Two screw bearings need holding in their housing, and their grease needs keeping in. That is this cover's job. Measure from the housing's face, outward, on the screw axis; sizes in mm.

The last bearing's outer ring, 28 diameter, stands out 2. Its end face is flat between diameters 24.4 and 27.4. The inner ring, 17 diameter, ends level with it and must turn freely. Next comes a turning collar, 16 diameter, from 2 to 6. A lip seal, 24 outside and 3 wide, runs on it and should lie at 3 to 6.

The housing's boss is 34 wide, with four M3 threads on 25 × 25, 7.5 deep. Guide blocks pass on both sides, 41 apart. A ball nut 48 across comes to within 25 of the housing in work, but with no carriage on it, it can run back until its flange meets the cover, at 7.

The bearings push outward with up to 2.1 kN. Expect wood dust and aluminium chips. We build 20 a year.

The clamping must land on the outer ring, not on the housing. I therefore bore a 28 mm pilot only 1.5 mm deep. Its floor meets the ring while the cover still stands 0.5 mm off the housing, so the screws always clamp. The pilot also centres the seal on the bearing.

A 22.5 mm throat clears the inner ring by 2.75 mm all round. Behind it, a 1 mm ledge stops the seal, which sits in a 24 mm seat bored 4 mm deep from outside. The ring presses outside that seat's diameter, where the steel is solid.

The cover is milled from C45 and blackened: 34 mm square, to match the boss and pass the blocks, and 6.5 mm thick. Each M3 screw takes 2,100 / 4 = 525 N of thrust. Counterbores 3.2 mm deep sink the heads out of the nut's way, and M3 × 10 screws then reach 6.2 mm into the housing. The corners are cut 2 mm.

The part in CadQuery (millimetres):

```python
"""Bearing cover. Faces the housing at z = 0; the floor of its pilot bore clamps the outer rings."""

import cadquery as cq

CLEARANCE = {3: 3.4, 4: 4.5, 5: 5.5, 6: 6.6}
LEAD_IN = 0.3  # chamfer at the pilot's mouth and round the outer face
SEAT_LEAD_IN = 0.5  # chamfer at the mouth of the seal's seat
HOUSING_L = 25
THROAT_D = 22.5  # of the shoulders that outer rings and seals bear on
COVER_W, COVER_T, COVER_CORNER = 34, 6.5, 2
COVER_GAP = 0.5  # the cover stands clear of the housing, so that its screws always clamp the outer rings
COVER_X = HOUSING_L + COVER_GAP
COVER_PITCH = 25
COVER_THREAD = 3
COVER_CBORE = 6
COVER_CBORE_H = 3.2
BEARING_D = 28
BEARING_W = 8
SHOULDER_X = 31  # where the ball track begins
SHORT_COLLAR_L = 4
PAIR_X = SHOULDER_X - SHORT_COLLAR_L - BEARING_W  # between the two bearings
PILOT_H = PAIR_X + BEARING_W - COVER_X  # the cover is centred on the end of the outer ring
SEAL_D = 24
SEAL_LEDGE = 1
COVER_SEAL_H = COVER_T - PILOT_H - SEAL_LEDGE

cover = (
    cq.Workplane("XY")
    .rect(COVER_W, COVER_W)
    .extrude(COVER_T)
    .edges("|Z")
    .chamfer(COVER_CORNER)
    .faces(">Z")
    .edges()
    .chamfer(LEAD_IN)
)
cover = cover.faces("<Z").workplane(origin=(0, 0, 0)).hole(BEARING_D, PILOT_H)
cover = cover.faces("<Z").edges("%CIRCLE").chamfer(LEAD_IN)
cover = cover.faces(">Z").workplane(origin=(0, 0, COVER_T)).hole(THROAT_D)
cover = (
    cover.faces(">Z")
    .workplane(origin=(0, 0, COVER_T))
    .cskHole(SEAL_D, SEAL_D + 2 * SEAT_LEAD_IN, 90, depth=COVER_SEAL_H)
)
cover = (
    cover.faces(">Z")
    .workplane(origin=(0, 0, COVER_T))
    .rarray(COVER_PITCH, COVER_PITCH, 2, 2)
    .cboreHole(CLEARANCE[COVER_THREAD], COVER_CBORE, COVER_CBORE_H)
)

result = cover
```
